While a litre of sample is sucked down through a filter, the open funnel above it must be kept free of dust, yet air has to follow the liquid in. The funnel's rim is the only neighbour: its flat top, taken as datum, runs from Ø132.2 to about Ø135.8, and a bead of Ø136.6 reaches 2.2 mm down from it. A gloved hand lifts this cover off and puts it back for each pour, with less than 5 N and without aiming; it should let the user see the sample, is gamma sterilised, and is needed 300,000 times a year.

A cover that seals would stop the flow, and one that clips on would need two hands. This one rests by its weight, about 0.26 N.

Four lugs, each 3 mm wide, sit on the rim and hold the ceiling 0.4 mm above it. The gap is about 2π × 66 × 0.4 = 166 mm², less 5 mm² for the lugs. The skirt hangs 4.7 mm below the rim, so dust would have to rise to get in.

The lugs also centre the lid, with 0.3 mm play a side on the bead, and their sloped lower ends guide it on.

It is injection moulded in clear medical polystyrene, 1.4 mm thick, from a gate in the middle of the top. The gate's pip stands in a dimple and ends level with the raised edge. The lugs run down the skirt without an undercut, so the core draws straight.

The part in CadQuery (millimetres):

```python
"""Lid. Z runs up from the skirt's lower edge; the funnel's rim, the datum, lies at LID_SEAT, 4.7 mm up."""

import cadquery as cq

BEAD_R = 68.3
LID_R, LID_H, LID_WALL, LID_RIM_W, LID_RIM_H = 70.6, 7, 1.4, 2, 0.5
LUGS, LUG_W, LUG_REACH = 4, 3, 3
LUG_PLAY, LUG_LEAD_IN, VENT_GAP = 0.3, 1.5, 0.4
LID_CEILING = LID_H - LID_RIM_H - LID_WALL
LID_SEAT = LID_CEILING - VENT_GAP
DIMPLE_R, DIMPLE_H, PIP_R = 3.5, 0.3, 1.2  # gate mark in the top


def gate_mark(face_z, top_z):
    """The (radius, height) points of a dimple in a top face, with the gate's pip in it."""
    return [(DIMPLE_R, face_z), (PIP_R + 0.2, face_z - DIMPLE_H), (PIP_R, top_z), (0, top_z)]


def round_edge(body, r, corner):
    """Round the circular edge of radius r."""
    return body.edges("%CIRCLE").filter(lambda e: abs(e.radius() - r) < 1e-3).fillet(corner)


inner, face, lug = LID_R - LID_WALL, LID_H - LID_RIM_H, BEAD_R + LUG_PLAY
lid = (
    cq.Workplane("XZ")
    .polyline([(0, LID_CEILING), (inner - 0.1, LID_CEILING), (inner, 0), (LID_R, 0), (LID_R - 0.15, LID_H),
               (LID_R - LID_RIM_W, LID_H), (LID_R - LID_RIM_W - LID_RIM_H, face), *gate_mark(face, LID_H)])
    .close()
    .revolve(360, (0, 0, 0), (0, 1, 0))
)
lid = round_edge(lid, inner - 0.1, VENT_GAP)
lid = round_edge(lid, LID_R - 0.15, 1.2)

# Each lug centres the lid on the bead and rests on the rim, leaving an air gap
one = (
    cq.Workplane("XZ")
    .polyline([(inner + 0.2, 0), (inner + 0.2, LID_CEILING), (lug - LUG_REACH - 0.2, LID_CEILING),
               (lug - LUG_REACH, LID_SEAT), (lug, LID_SEAT), (lug + 0.05, LUG_LEAD_IN), (inner - 0.1, 0)])
    .close()
    .extrude(LUG_W / 2, both=True)
)
for i in range(LUGS):
    lid = lid.union(one.rotate((0, 0, 0), (0, 0, 1), i * 360 / LUGS))

result = lid
```
